Litter enters a sweeper's roller chamber from the front, yet dust must not escape there. A curtain is needed that gives way to litter and falls shut behind it.

- Datum: a level row of four M4 screws at x = ±56 and ±168 mm, on a steel face 406 mm wide. A strip 16 mm high clamps the curtain along this row. Above the row the face is free for 31 mm, up to two welded lugs.
- New roller bristles reach 103 mm below the row. The curtain should end just above their tips.
- As bristles wear, the face sinks by up to 20 mm, and the curtain must be reset to suit.
- Wheel axles end 207 mm either side of the middle and must not be touched.
- Litter up to a 66 mm can; grit, some oil on the floor.
- 1,500 a year, plus spares.

The curtain has to bend thousands of times and survive oily grit, so it is 3 mm nitrile rubber. It is flat, and a steel-rule die cuts outline, slits and slots in one stroke.

It is 402 mm wide, which covers all but 2 mm at each end of the face and stays 6 mm short of the axle ends. The lower edge hangs 100 mm below the screws, 3 above the tips of new bristles.

Three slits, 66 mm high, divide it into four tongues, so a can pushes one or two aside while the others stay down. Each slit narrows from 11 mm at the foot to 3 at its top.

The screw holes are upright slots with 20 mm of travel. A new curtain hangs from their upper ends and is moved up as the bristles wear. Its top edge stands 9 mm above the screws, just over the clamping strip; at full wear it stands 29 above them, 2 short of the lugs.

The model, in FreeCAD:

```python
"""Front flap."""

import FreeCAD as App
import Part
from FreeCAD import Vector

CLEAR = {2.5: 2.9, 3: 3.4, 4: 4.5, 5: 5.5, 6: 6.6, 8: 9}  # clearance holes; a hole of the thread's own size is tapped


def slot(x, y, length, width):
    """A slot's face along y, centred on x, y; the length is between the arcs' centres."""
    r, low, high = width / 2, y - length / 2, y + length / 2
    a, b = Vector(x + r, low, 0), Vector(x + r, high, 0)
    c, d = Vector(x - r, high, 0), Vector(x - r, low, 0)
    return Part.Face(Part.Wire([
        Part.LineSegment(a, b).toShape(),
        Part.Arc(b, Vector(x, high + r, 0), c).toShape(),
        Part.LineSegment(c, d).toShape(),
        Part.Arc(d, Vector(x, low - r, 0), a).toShape(),
    ]))


CHEEK_X = 203
FLAP_T, FLAP_TOP, FLAP_EDGE, FLAP_SLOT = 3, 9, 49, 20  # FLAP_EDGE and FRONT_FLAP_Z are heights over the floor with the roller raised; at work new bristles bend by 2, and the edge is 1 over the floor; the slots take up the roller's wear
FRONT_FLAP_Z = 149
FLAP_SCREWS, FLAP_SLITS, SLIT_L = [-168, -56, 56, 168], (-112, 0, 112), 66
wide = 2 * CHEEK_X - 4
screw_z = FRONT_FLAP_Z
screws = FLAP_SCREWS
slits = FLAP_SLITS

low = FLAP_EDGE - screw_z
cuts = [p for x in slits for p in ((x - 5.5, low), (x - 1.5, low + SLIT_L), (x + 1.5, low + SLIT_L), (x + 5.5, low))]
points = [(-wide / 2, FLAP_TOP), (-wide / 2, low), *cuts, (wide / 2, low), (wide / 2, FLAP_TOP)]
profile = Part.makePolygon([Vector(x, y, 0) for x, y in [*points, points[0]]])
rubber = Part.Face(profile).extrude(Vector(0, 0, FLAP_T))

# round all the upright edges
corners = [e for e in rubber.Edges if abs(e.CenterOfMass.z - FLAP_T / 2) < 0.01]
rubber = rubber.makeFillet(1, corners)

rubber = rubber.cut([slot(x, -FLAP_SLOT / 2, FLAP_SLOT, CLEAR[4]).extrude(Vector(0, 0, FLAP_T)) for x in screws])

result = rubber
Part.show(result)
```
